Six small spring contacts must stay at their pitch and heading while they are soldered to a board and while they rub on ring tracks, each pressing with 0.25 N; 200,000 holders are needed a year. Measured from the turning axis, square to their length, the contacts lie side by side at 3.2, 4.4, 5.6, 6.8, 8.3 and 9.8 mm, with flat feet 0.15 mm thick, 0.8 mm wide and 2.2 mm long, whose legs turn down at one end through the board. The board is 0.8 mm thick, has 1.05 mm holes at 1.7 and 11.1 mm in the same direction, on a line through the middle of the feet, and faces the tracks across a 3.5 mm gap.

Handling six loose contacts would lose their spacing, so the holder is moulded over their feet in one shot. PBT-GF30 is stiff, insulates, and takes up little moisture, which keeps the pitch.

The bar is 1.8 mm square and 11 mm long. It covers all but 0.2 mm at each end of the 2.2 mm feet, leaving the arms free to spring and the legs free to be soldered. The feet pass through its middle, 0.825 mm above the board, with plastic of equal thickness on both sides. The parting lies at that level, so both mould halves can hold the contacts, and the sides have 1° of draft away from it.

Two 1 mm pegs, 9.4 mm apart, fit the board's holes with 0.05 mm of play on diameter. They set position and heading, so the soldered legs need not locate anything. The pegs end flush with the far side of the 0.8 mm board.

The part in build123d (millimetres):

```python
"""Wiper block."""

import math
from build123d import *

HIGH = (Align.CENTER, Align.CENTER, Align.MAX)
DRAFT = 1
BOARD_T = 0.8
CONTACT_RINGS = {"LIGHT4": (3.2, 0.7), "DATA4": (4.4, 0.7), "LIGHT3": (5.6, 0.7), "DATA3": (6.8, 0.7),
                 "RAIL_A": (8.3, 0.9), "RAIL_B": (9.8, 0.9)}  # radius, width
TRACK_RADII = [r for r, _ in CONTACT_RINGS.values()]
CONTACT_GAP = 3.5
WIPER_T, WIPER_W, WIPER_TIP_W, WIPER_FOOT, WIPER_TAIL = 0.15, 0.8, 0.4, 2.2, 0.7  # each presses with 0.25 N
WIPER_ANGLE, WIPER_ROOT_R, WIPER_TIP_R = 30, 0.3, 0.5
LEG_W = 0.4
LEG_L = 1.6
LEG_R = 0.3
LEG_SHOULDER = 0.5
BLOCK_SIDE, BLOCK_END = 1.8, 0.8  # a block is moulded over the feet of six wipers and keeps their pitch and heading
BLOCK_PEGS = (1.7, 11.1)
BLOCK_PEG_D = 1
WIPER_LIFT = (BLOCK_SIDE - WIPER_T) / 2


def flipped(points):
    return [(y, -z) for y, z in points]


def wiper_arm():
    """Length of the straight between the wiper's two bends, and how far its tip lies from the foot's end."""
    angle, bends = math.radians(WIPER_ANGLE), WIPER_ROOT_R + WIPER_TIP_R + WIPER_T
    arm = (CONTACT_GAP - WIPER_LIFT - WIPER_T - bends * (1 - math.cos(angle))) / math.sin(angle)
    return arm, WIPER_FOOT + arm * math.cos(angle) + bends * math.sin(angle)


def wiper_middle():
    """A wiper's middle line from the side: foot, root, arm, tip and tail, then the heel and the leg behind the foot."""
    with BuildLine():
        foot = Line((0, WIPER_T / 2), (WIPER_FOOT, WIPER_T / 2))
        root = JernArc(foot @ 1, foot % 1, WIPER_ROOT_R + WIPER_T / 2, WIPER_ANGLE)
        arm = PolarLine(root @ 1, wiper_arm()[0], WIPER_ANGLE)
        tip = JernArc(arm @ 1, arm % 1, WIPER_TIP_R + WIPER_T / 2, -2 * WIPER_ANGLE)
        tail = PolarLine(tip @ 1, WIPER_TAIL, -WIPER_ANGLE)
        heel = JernArc(foot @ 0, -(foot % 0), LEG_R + WIPER_T / 2, 90)
        leg = PolarLine(heel @ 1, LEG_L, -90)
    return [foot, root, arm, tip, tail, heel, leg]


def make_wiper():
    """The foot lies on z = 0 from x = 0, where the leg goes down through the board; the arm rises and narrows to its rounded tip."""
    middle = wiper_middle()
    root, arm = middle[1:3]
    with BuildPart() as wiper:
        with BuildSketch(Plane.XZ):
            trace(middle, WIPER_T)
        extrude(amount=WIPER_W / 2, both=True)
        with BuildSketch():
            half = [(-WIPER_FOOT, LEG_W / 2), (LEG_SHOULDER, LEG_W / 2), (LEG_SHOULDER, WIPER_W / 2), ((root @ 1).X, WIPER_W / 2),
                    ((arm @ 1).X, WIPER_TIP_W / 2), (2 * (arm @ 1).X, WIPER_TIP_W / 2)]
            Polygon(*flipped(half), *reversed(half), align=None)
        extrude(amount=2 * CONTACT_GAP, both=True, mode=Mode.INTERSECT)
    return wiper.part


def wiper_row():
    """Where the six wipers lie in their block, whose back is at z = 0."""
    return [Pos(0, -r, WIPER_LIFT) for r in TRACK_RADII]


wiper, length = make_wiper(), BLOCK_PEGS[1] - BLOCK_PEGS[0] + 2 * BLOCK_END
with BuildPart() as block:
    with BuildSketch(Plane.XY.offset(BLOCK_SIDE / 2)) as plan:
        with Locations((WIPER_FOOT / 2, -sum(BLOCK_PEGS) / 2)):
            RectangleRounded(BLOCK_SIDE, length, 0.4)
    for way in (1, -1):
        extrude(plan.sketch, amount=way * BLOCK_SIDE / 2, taper=DRAFT)
    with Locations(*[(WIPER_FOOT / 2, -y) for y in BLOCK_PEGS]):
        Cylinder(BLOCK_PEG_D / 2, BOARD_T, align=HIGH)
    chamfer(block.edges().group_by(Axis.Z)[0], 0.15)
    with Locations(*wiper_row()):
        add(wiper, mode=Mode.SUBTRACT)

result = block.part
```
